Four upright posts carry a shaker's table through collars in the wet tray below it, and each post needs a cover that throws spills clear of its collar; at 1,500 machines a year that makes 6,000 covers. The post is 12 mm in diameter and circles the collar's axis at a 10 mm radius, at up to 500 rpm, without turning; the collar is 44 mm across outside and 40 mm inside, and the post has a groove 11 mm in diameter and 3.2 mm wide, whose lower edge is 1.5 mm above the collar's top. The cover is pushed over the post's upper end by hand, before the table is fitted, and has to stand 80 °C, water, detergent and 70% ethanol.

The cover must pass a 12 mm post and then hold in an 11 mm groove without any fastener, so it has to stretch. Silicone does that and stands the heat and the cleaning. The shape is a flat ring, which a steel-rule die cuts from 3 mm sheet.

The outside diameter follows from the orbit. At its farthest the post is 10 mm off the collar's axis, and the ring still has to cover the collar's 22 mm radius. With 66 mm there is 33 − 10 − 22 = 1 mm left over.

The bore is 10.5 mm. It grips the groove with about 5% stretch and opens by 14% on its way over the post.

The ring must not sag on to the collar. It reaches 27 mm beyond the post, and as a strip of 2.5 MPa rubber it would droop about 0.4 mm of the 1.5 mm gap. Its groove is shallow, so this is to be tested.

CAD program (OpenSCAD, mm):

```openscad
// Slinger. Stretched into a standoff's groove, it covers the collar all round the orbit.

$fn = 192;

SLINGER = 66;
SLINGER_THICK = 3;
STANDOFF = 12;
GROOVE = STANDOFF - 1;

eps = 0.01;

outer = SLINGER;
inner = GROOVE - 0.5;
high = SLINGER_THICK;

difference() {
    cylinder(d = outer, h = high);
    translate([0, 0, -eps])
        cylinder(d = inner, h = high + 2 * eps);
}
```
